A gas strut lifts each side of a mower's hood. Its lower eye needs a pivot on the inner face of the steel side wall, and that pivot is your part; 600 a year.

From the wall's inner face, the middle of the eye must lie 11 mm in. The eye is 9.6 mm wide with an 8 mm bore, and turns by about 76 degrees on its pivot as the hood swings through 70 degrees. The hood's steel cheek passes 23 mm from the wall. The strut pushes with 120 N extended; count on 160 N when it is compressed. The strut has to come off for replacement with simple hand tools. Expect rain and dust.

The eye sits off the wall, so the stud is a stepped pin: a 12 mm collar, 6 mm long, then a 7.9 mm journal. The collar sets the eye's middle at 11 mm with 0.2 mm of play beside it, and gives the weld a broad foot.

At the collar's shoulder, 160 N acts 5 mm out, which is 800 N mm or about 17 MPa in the journal. Plain S235 is ample, and it welds to the wall without trouble.

A groove of 6 mm diameter, 16 mm from the wall, takes a standard E-clip, so the strut comes off with a screwdriver. The stud ends at 19 mm, 4 mm short of the passing cheek. Its tip has a 0.5 mm chamfer to lead the eye on. All of it is turned from one bar; the journal is masked when the frame is coated, so that the eye still fits. That leaves bare S235 in the rain, and with only 0.1 mm of clearance rust would hold the eye fast. So the stud is coated with water-resistant grease from the collar to the tip, groove included, before the strut goes on, and again at each replacement.

CAD program (CadQuery, mm):

```python
"""Strut stud."""

import cadquery as cq

E_CLIP = {6: (12, 0.7), 12: (23, 1.3)}  # DIN 6799, by groove: outside, thickness
SIDE_Y = 315
STRUT_Y = 304
STRUT_EYE = (16, 9.6)
STRUT_PIN = 8

STUD_COLLAR = SIDE_Y - STRUT_Y - STRUT_EYE[1] / 2 - 0.2
STUD_GROOVE, STUD_CLIP = STUD_COLLAR + STRUT_EYE[1] + 0.4, E_CLIP[6][1] + 0.05

# Beyond the collar the stud is masked from the paint, and greased before a strut goes on
pin, end = (STRUT_PIN - 0.1) / 2, STUD_GROOVE + 3

result = (
    cq.Workplane("XZ")
    .polyline([
        (0, 0),
        (6, 0),
        (6, STUD_COLLAR),
        (pin, STUD_COLLAR),
        (pin, STUD_GROOVE),
        (3, STUD_GROOVE),
        (3, STUD_GROOVE + STUD_CLIP),
        (pin, STUD_GROOVE + STUD_CLIP),
        (pin, end - 0.5),
        (pin - 0.5, end),
        (0, end),
    ])
    .close()
    .revolve(360, (0, 0, 0), (0, 1, 0))
)
```
